Background: the lower part of a packaging cell's frame is closed by removable panels. This one fills a tall, narrow opening at the cell's end.
- The opening is 408.6 mm wide and 788.4 high, between box sections with rounded edges.
- Behind each upright edge a flat strip is welded to the frame, and the panel lies on it. The strips stop 9 mm short of the opening's top and bottom. Nothing supports the panel at the top and bottom.
- Measured from the opening's centre, the strips have M6 threads at ±182.3 mm across and ±366.2 mm up. The screws are button heads, 10.5 mm across.
- The frame is welded, so the opening may be a millimetre or two out.
- It gets knocked by boots and trolleys and wiped down wet; hands hold its edges when it is off.
- 24 a year.

Sheet of 1.52 mm stainless, laser-cut and folded, does this at two dozen a year. The panel is 402.6 × 782.4 mm, which leaves a 3 mm gap all round for the welded frame's errors and lets it lift out straight.

The upright edges rest on the strips, but the top and bottom have nothing behind them. Those two edges are folded inward by 30 mm, which stiffens them against a boot and gives the hand a round bend there. The upright edges stay flat, as a fold there would foul the strips.

Straight from the laser, the upright edges and the free edges of the folds would be sharp, and could cut the hands that carry the panel. So a note on the drawing has every cut edge broken by 0.3 mm, on both faces of the blank while it is still flat.

Four 8 mm holes, 182.3 mm across and 366.2 mm up from the centre, take the M6 screws with 1 mm to spare all round. The 10.5 mm heads still cover them.

The model, in FreeCAD:

```python
"""Narrow end panel, drawn lying on its outer face: y points up the panel, and z into the cell."""

import FreeCAD as App
import Part
from FreeCAD import Vector

THIN = 1.52
POST = 101.6
BOTTOM_Z = 122
WAIST_Z = 1012
MULLION_Y = 561
FRONT_BAY = MULLION_Y - 1.5 * POST
BASE_HEIGHT = WAIST_Z - BOTTOM_Z - POST
PANEL_GAP = 3
PANEL_LIP, PANEL_HOLE = 30, 8
TAB_REACH = 22
TAB_DROP = 28
UP = Vector(0, 0, 1)


def corners(x, y):
    return [(-x, -y), (x, -y), (x, y), (-x, y)]


def bore(shape, at, along, d, depth):
    """A round hole that starts at a point of the piece being built."""
    return shape.cut(Part.makeCylinder(d / 2, depth, at, along))


def holes(shape, points, d, depth, z=0):
    for x, y in points:
        shape = bore(shape, Vector(x, y, z), UP, d, depth)
    return shape


def rounded_block(length, width, height, z, r):
    """A block standing at z, with its two long bottom edges along x rounded."""
    block = Part.makeBox(length, width, height, Vector(-length / 2, -width / 2, z))
    edges = [e for e in block.Edges
             if abs(e.CenterOfMass.z - z) < 1e-6 and abs(e.CenterOfMass.x) < 1e-6]
    return block.makeFillet(r, edges)


def channel(length, width, leg, t):
    outer = rounded_block(length, width, leg, 0, 2 * t)
    inner = rounded_block(length, width - 2 * t, leg, t, t)
    return outer.cut(inner)


def panel_screws(span, height):
    return corners(span / 2 - TAB_REACH, height / 2 - TAB_DROP)


span = FRONT_BAY
height = BASE_HEIGHT

# Every cut edge is broken by 0.3 on the flat blank: a note on the drawing, not modelled
sheet = channel(span - 2 * PANEL_GAP, height - 2 * PANEL_GAP, PANEL_LIP, THIN)
sheet = holes(sheet, panel_screws(span, height), PANEL_HOLE, THIN)

result = sheet
Part.show(result)
```
